When a vacuum pump is serviced, it is drawn sideways out of its cabinet on two flat aluminium runners, each 30 mm wide and 12 mm thick, and each runs on one of these parts, which must carry it, steer it and let a pair move under less than 200 N with 88 kg on top. The part lies on a sheet floor over a beam that takes M6 slot nuts anywhere along its centreline; the sheet has two 6.6 mm holes for their screws, 570 mm apart. The part's place is between an 18 mm spacer at the outer end and a stop at the inner end that leave 646 mm free. The runner rests on the spacer too, whose top is 4.5 mm above the sheet; a tray lies across the runners' tops. Oil may drip on it, and 60 are needed a year.

Low friction without grease points to UHMW-PE, which also ignores oil. At a friction coefficient of about 0.2 the pair needs 88 × 9.81 × 0.2 = 173 N, under the limit.

The part is a U-profile, 40 mm wide and 10 mm high, sawn to 640 mm so that it fits the 646 mm between spacer and stop. Its groove is 31 mm wide, which leaves the runner 0.5 mm on each side: enough to slide freely, too little to skew.

The floor under the runner is 4.5 mm thick, which brings it level with the spacer's top. Two M6 countersunk screws, 570 mm apart, sit flush in it, so the runner passes over their heads. The side walls rise 5.5 mm above the floor. The runner stands 12 mm high, so the tray on it clears the walls by 6.5 mm.

The screw at the stop's end holds the part; the one at the spacer's end sits in a countersunk slot that gives it 2 mm each way along the part. UHMW-PE lengthens by about 0.0002 of its length per kelvin, so 15 K of warmth from the pump adds 570 × 15 × 0.0002 = 1.7 mm between the screws. Two plain holes would leave no room for that, and with the runner out the part could bow up by over a centimetre. With the slot, the gap at the spacer takes up the growth. The slot's screw is set flush with threadlocker and not tightened, as a tight head would grip the part.

The part in build123d (millimetres):

```python
"""Pump slide."""

from build123d import *

O, X, Y, Z = Vector(0, 0, 0), Vector(1, 0, 0), Vector(0, 1, 0), Vector(0, 0, 1)
SIDES = (-1, 1)
CLEAR = {3: 3.4, 4: 4.5, 5: 5.5, 6: 6.6, 8: 9}
RUNNER = (30, 12)
RUNNER_X = (-509, 155)
RUNNER_PLAY = 0.5
SLIDE, SLIDE_X, SLIDE_FLOOR, SLIDE_SCREWS = (40, 10), (-485, RUNNER_X[1]), 4.5, 570
SLIDE_PLAY = 2  # each way in the slot, for growth in warmth


def spot(at, way=Z, across=None):
    """A place whose z lies along way and whose x lies along across."""
    way = Vector(way)
    return Location(Plane(Vector(at), x_dir=across if across is not None else Y if abs(way.X) > 0.9 else X, z_dir=way))


def pair_of(apart, at, along):
    return [Vector(at) + along * (s * apart / 2) for s in SIDES]


def extent(ends):
    return abs(ends[1] - ends[0])


def turned(profile, at=O, way=Z, mode=Mode.ADD):
    """Revolves a profile of (diameter, z)."""
    with BuildPart(mode=Mode.PRIVATE) as body:
        with BuildSketch(Plane.XZ):
            Polygon(*[(d / 2, z) for d, z in profile], align=None)
        revolve(axis=Axis.Z)
    with Locations(*[spot(p, way) for p in (at if isinstance(at, list) else [at])]):
        add(body.part, mode=mode)


def countersunk(m, at, way, deep):
    head = 2.24 * m
    turned([(0, 0), (head, 0), (CLEAR[m], (head - CLEAR[m]) / 2), (CLEAR[m], deep), (0, deep)], at, way, Mode.SUBTRACT)


def countersunk_slot(m, at, way, deep, along, play):
    """A slot in which a countersunk screw can shift so far each way."""
    head = 2.24 * m
    with BuildPart(mode=Mode.PRIVATE) as body:
        for wide, z in ((head, 0), (CLEAR[m], (head - CLEAR[m]) / 2)):
            with BuildSketch(Plane.XY.offset(z)):
                SlotCenterToCenter(2 * play, wide)
        loft()
        with BuildSketch():
            SlotCenterToCenter(2 * play, CLEAR[m])
        extrude(amount=deep)
    with Locations(spot(at, way, along)):
        add(body.part, mode=Mode.SUBTRACT)


def slide_section():
    with BuildSketch() as s:
        Rectangle(*SLIDE)
        with Locations((0, SLIDE_FLOOR)):
            Rectangle(RUNNER[0] + 2 * RUNNER_PLAY, SLIDE[1], mode=Mode.SUBTRACT)
    return s.sketch


with BuildPart() as p:
    extrude(Plane(Z * (SLIDE[1] / 2), x_dir=Y, z_dir=X) * slide_section(), extent(SLIDE_X) / 2, both=True)
    by_spacer, by_stop = pair_of(SLIDE_SCREWS, Z * SLIDE_FLOOR, X)
    countersunk_slot(6, by_spacer, -Z, SLIDE_FLOOR, X, SLIDE_PLAY)  # its screw is set flush, not tight
    countersunk(6, by_stop, -Z, SLIDE_FLOOR)

result = p.part
```
